On a machine whose table runs on its own guide, this plate takes the push from the drive's saddle across to the table's thin drive link, and also carries the moving end of the table's earth lead. With the datum at the centre of the saddle's 62 x 42 mm top, x along the travel and y toward the table, the saddle has M3 threads 6 mm deep at x -22, 0 and 20, y ±16, and 3 mm dowels standing 5 mm proud at x 10, y ±16; the link lies 8 mm above the saddle with M4 screws at x 16 and 26, y 59, and must be free to flex at x below 11; the earth lug's M4 screw is at x -25, y -49. A crash puts 250 N on the link along x; 50 plates are made a year.

The link must lie flat at 8 mm, so the plate is 8 mm thick throughout and needs no step. I mill it from 6061, with the outline and all holes square to one face.

A 62 x 42 mm pad covers the saddle. From it a 20 mm wide arm reaches out to y 65, keeping to x 11 and above so that the link's flexing part stays free. In a crash the arm bends in its own plane: 250 x 38 / (8 x 20² / 6) = 18 MPa at the pad's edge, with a 6.5 mm radius in the corner.

The offset push also tries to turn the plate on the saddle. The two dowels, 32 mm apart, take 250 x 59 / 32 = 460 N each from that, and up to about 590 N with the direct push. One dowel hole is round and the other a slot, so the pair always goes on.

The earth lead needs no strength, so its arm is only 12 mm wide. The M3 heads are sunk 5.3 mm.

The model, in OpenSCAD:

```openscad
// Bridge plate. Its arm reaches from the Y saddle across to the drive link; a second one carries the table's earth lead.

$fn = 96;

CLEARANCE = 3.4;    // M3
COUNTERBORE = 6;
DOWEL_FLOAT = 1;
SADDLE_L = 62;
SADDLE_W = 42;
PAD_Y = 16;
PAD_SCREW_XS = [-22, 0, 20];
PAD_DOWEL_X = 10;
PLATE_GRIP = 2.7;
Y_AXIS_X = 375;
WIDE_RAIL_X = 337;
WIDE_W = 30;
RISER_T = 12;
RISER_YS = [-58, 44];
RISER_HEAD = 25;
BRIDGE_T = 8;
BRIDGE_R = 6.5;
RISER_X = WIDE_RAIL_X - WIDE_W / 2 - RISER_T / 2;
LINK_FREE = 44;
LINK_PAD_L = 20;
LINK_PITCH = 10;
LINK_Y = RISER_YS[0] + RISER_HEAD + LINK_FREE / 2;
LINK_PAD = (LINK_FREE + LINK_PAD_L) / 2;
LINK_SCREW_YS = [for (k = [-1, 1]) LINK_PAD + k * LINK_PITCH / 2];
BED_EARTH_AT = [424, 218];
EARTH_ARM_W = 12;
BRIDGE_EARTH_AT = [(EARTH_ARM_W - SADDLE_L) / 2, Y_AXIS_X - BED_EARTH_AT[0]];

PAD_SCREWS = [for (x = PAD_SCREW_XS, y = [-PAD_Y, PAD_Y]) [x, y]];
PAD_DOWELS = [for (y = [-PAD_Y, PAD_Y]) [PAD_DOWEL_X, y]];

reach = Y_AXIS_X - RISER_X;
arm = LINK_Y + LINK_FREE / 2;
earth_arm = EARTH_ARM_W - SADDLE_L / 2;
eps = 0.01;

// A reamed hole for the first of two 3 mm dowels, and a slot toward it for the second.
module doweled(points, depth) {
    translate([points[0][0], points[0][1], -eps])
        cylinder(d = 3, h = depth + 2 * eps);
    translate([points[1][0], points[1][1], -eps])
        hull()
            for (k = [-1, 1])
                translate([0, k * DOWEL_FLOAT / 2, 0])
                    cylinder(d = 3, h = depth + 2 * eps);
}

module counterbored(points, thickness, sunk) {
    for (p = points)
        translate([p[0], p[1], 0]) {
            translate([0, 0, -eps])
                cylinder(d = CLEARANCE, h = thickness + 2 * eps);
            translate([0, 0, thickness - sunk])
                cylinder(d = COUNTERBORE, h = sunk + eps);
        }
}

// Round holes in the outline.
module holes(points, d) {
    for (p = points)
        translate(p)
            circle(d = d);
}

// A rectangle by its edges.
module span(x0, x1, y0, y1) {
    translate([x0, y0])
        square([x1 - x0, y1 - y0]);
}

// The screws and dowels of a plate that lies on a saddle.
module saddle_holes(thickness) {
    counterbored(PAD_SCREWS, thickness, thickness - PLATE_GRIP);
    doweled(PAD_DOWELS, thickness);
}

module outline() {
    difference() {
        // Fillets at the roots of both arms
        offset(r = -BRIDGE_R)
            offset(delta = BRIDGE_R)
                union() {
                    square([SADDLE_L, SADDLE_W], center = true);
                    span(arm, SADDLE_L / 2, 0, reach + RISER_T / 2);
                    span(-SADDLE_L / 2, earth_arm, BRIDGE_EARTH_AT[1] - EARTH_ARM_W / 2, 0);
                }
        holes([for (x = LINK_SCREW_YS) [LINK_Y + x, reach]], 4);
        holes([BRIDGE_EARTH_AT], 4);
    }
}

difference() {
    linear_extrude(height = BRIDGE_T)
        outline();
    saddle_holes(BRIDGE_T);
}
```
